Dirt and air pass from a floating brush housing into a fixed dust bin through this part, at about 2 kPa of suction. It must stay tight while the housing moves, and let the bin be lifted straight out. 200,000 a year.

Zero is the robot's centre on the floor, y forward, z up.
- Housing outlet: a collar with a bore x ±31, y 7.5 to 22. Its rim is at z 35.7 at the back and rises forward at 32°. On it stands a lip 1.5 high, whose drafted outside lies 1.07 mm beyond those bounds at the back and 0.96 mm at the front.
- The housing swings up 5.6° about an axis at y 78, z 22, which lifts the collar by 5.5 to 7 mm.
- The bin's well has a front wall with its face at y −1.3 and an opening x ±35 from z 42 up.
- Bin wall behind it: y −3.9 at z 58, and −4.1 at z 42. Its inlet is x ±31, z 45.5 to 55.5.

Grit and damp lint go through it.

One soft piece can bend, seal and, under a stiff cap, carry the air, so I mould it in EPDM of 40 Shore A, which stands damp and grit.

At the bottom a cuff slips over the collar's lip. Its inside lies 0.85 mm beyond the bore, which makes it 0.1 to 0.2 mm tight. At 1.1 mm, in line with the rubber above, it would be 0.03 mm loose at the back and 0.14 mm at the front, and wouldn't seal. Above it two folds follow the rim's slant. Their four leaves, 0.9 mm thick, rise 2.3 mm each, 9.2 mm in all, against 7 mm of lift. At full lift that leaves some 2.3 mm at the back for four leaves 3.6 mm thick in all, so the rubber above must give there, and that end needs a wear test.

A thicker cowl, 1.5 to 2 mm at its sides, floor and roof, then turns the air back toward the bin. Its passage is 63 × 10.5 mm, a little more than the inlet.

Without a cap, suction pulls the cowl in. The rubber's modulus is about 1.7 MPa, or 2.3 MPa in a wide sheet, and the 2 mm roof spans 63 mm. Even with both sides held fast, so that it hangs like a skin, it sags by the cube root of 3 × 0.002 × 63⁴ / (64 × 2.3 × 2), some 7 mm of the passage's 10.5. So I ask the chassis's designer for a cap of 0.5 mm steel, a piece of its own that hangs on the well and is bonded to the roof only. It is 66.5 mm wide inside and runs from the well's wall to y 20.5, because from y 21.7 on the rangefinder's base lies only 1 mm above the roof; the last 3.5 mm of roof hold themselves up. The cap's sides hang unbonded beside the cowl's, end 2 mm above the folds, and step back 1.5 mm past the flange to tabs 8 mm wide, bonded to the well's wall beside it. It sags 0.2 mm, and leaves the cowl's floor and sides free to give the 1.3 mm that the leaves lack at the back.

A 1.5 mm flange is bonded to the well's wall. Through the opening reaches a thin lip, flared at 40°. The bin bends it by 0.6 mm at the top and 0.4 mm at the foot, and slides past it when it is lifted.

The mould opens sideways. One core draws out astern, and the rubber is stripped off the other.

CAD program (CadQuery, mm):

```python
"""Throat."""

import math
import cadquery as cq

DRAFT = 0.6  # the lean of the bin's walls, in degrees; this part has no draft
FLOOR_TOP = 13
WELL_Y = (-68.1, -3.4)
THROAT_X, THROAT_Y, THROAT_Z, THROAT_WALL = 31, (7.5, 22), (44, 58), 0.9  # the collar's bore, the cowl's outside from floor to roof, and the bellows' thickness
COLLAR_Z, COLLAR_TILT, COLLAR_LIP, FOLD = 35.7, 32, (1.1, 1.5), (3, 2.3)  # the bellows stands on a slanted collar; reach and rise of each of its four leaves
CUFF_GRIP = 0.25  # the cuff stands in by this from the rubber above, to be tight on the collar's lip
BIN_Y = (-65.6, -4.4)
BIN_Z = (FLOOR_TOP, 64)
ACROSS = "YZ"  # sketches in (y, z), levels in x
ASTERN = "XZ"  # sketches in (x, z), levels in -y
FAR = 200  # beyond the body


def slope(rise, angle=DRAFT):
    return rise * math.tan(math.radians(angle))


def collar_z(y):
    return COLLAR_Z + slope(y - THROAT_Y[0], COLLAR_TILT)


def bellows(inset):
    """Two folds on a cuff: the outside, or what lies so far inside it."""
    neck, (reach, rise), cuff = COLLAR_LIP[0] + THROAT_WALL, FOLD, COLLAR_LIP[1]
    steps = [(neck - CUFF_GRIP, -2), (neck - CUFF_GRIP, cuff), *[(neck + reach * (k % 2), cuff + rise * k) for k in range(1, 5)], (neck, cuff + 4 * rise + 4)]
    rims = [(THROAT_Y[1] + out, h) for out, h in steps] + [(THROAT_Y[0] - out, h) for out, h in reversed(steps)]
    side = cq.Workplane(ACROSS).polyline([(y, collar_z(y) + h) for y, h in rims]).close()
    end = cq.Workplane(ASTERN).polyline(
        [(THROAT_X + out, collar_z(0) + h) for out, h in steps]
        + [(-THROAT_X - out, collar_z(0) + h) for out, h in reversed(steps)]
    ).close()
    if inset:
        side, end = side.offset2D(-inset, "intersection"), end.offset2D(-inset, "intersection")
    along = cq.Solid.extrudeLinear(end.val(), [], cq.Vector(0, 40, slope(40, COLLAR_TILT)))
    return side.extrude(FAR, both=True).intersect(cq.Workplane(obj=along))


def cowl(wall):
    """From the bellows back to the bin: the outside, or the passage inside a wall. A steel cap, a piece of its own, holds up the roof."""
    (low, high), neck = THROAT_Z, COLLAR_LIP[0] + THROAT_WALL
    rear, front, rise = THROAT_Y[0] - neck, THROAT_Y[1] + neck, COLLAR_LIP[1] + 4 * FOLD[1]
    if wall:
        section = [(WELL_Y[1] - 3, low + 1.5), (rear + THROAT_WALL, low + 1.5), (rear + THROAT_WALL, collar_z(rear) + rise - 1),
                   (front - THROAT_WALL, collar_z(front) + rise - 2), (front - THROAT_WALL, high - 2), (WELL_Y[1] - 3, high - 2)]
    else:
        section = [(THROAT_FLANGE, low), (rear, low), (rear, collar_z(rear) + rise), (front, collar_z(front) + rise),
                   (front, high - 0.8), (front - 0.8, high), (THROAT_FLANGE, high)]
    half = THROAT_X + neck - wall
    return cq.Workplane(ACROSS).polyline(section).close().extrude(half, both=True)


def flare(by):
    """The bore, let out by so much, widening at 40 degrees from the flange to the mouth."""
    x0, x1, z0, z1 = THROAT_BORE
    depth = THROAT_MOUTH + THROAT_FLANGE
    spread = slope(depth, 40)
    width, height = x1 - x0 + 2 * (by + spread), z1 - z0 + 2 * (by + spread)
    return (
        cq.Workplane("XY")
        .wedge(width, depth, height, spread, spread, width - spread, height - spread, centered=False)
        .translate((x0 - by - spread, -THROAT_MOUTH, z0 - by - spread))
    )


THROAT_FLANGE = WELL_Y[1] + 2.1  # where it is bonded to the well
THROAT_HALF = THROAT_X + COLLAR_LIP[0] + THROAT_WALL - 1.5
THROAT_BORE, THROAT_MOUTH = (-THROAT_HALF, THROAT_HALF, THROAT_Z[0] + 1.5, THROAT_Z[1] - 2), 0.6 - BIN_Y[1] - slope(THROAT_Z[1] - BIN_Z[0])  # the bin bends its lip

low, high = THROAT_Z
y0, y1, rise = THROAT_Y[0] - 6, THROAT_Y[1] + 6, COLLAR_LIP[1] + 4 * FOLD[1]
between = (
    cq.Workplane(ACROSS)
    .polyline([(y0, collar_z(y0)), (y1, collar_z(y1)), (y1, collar_z(y1) + rise), (y0, collar_z(y0) + rise)])
    .close()
    .extrude(FAR, both=True)
)
flange = cq.Workplane("XY").box(2 * (THROAT_X + 7), 1.5, high - low + 5, centered=(True, False, False)).translate((0, THROAT_FLANGE, low - 5))

throat = (
    bellows(0).intersect(between)
    .union(cowl(0))
    .union(flange)
    .cut(bellows(THROAT_WALL).intersect(between))
    .cut(cowl(1.5))
    .union(flare(1.15).cut(flare(0)))
)

result = throat
```
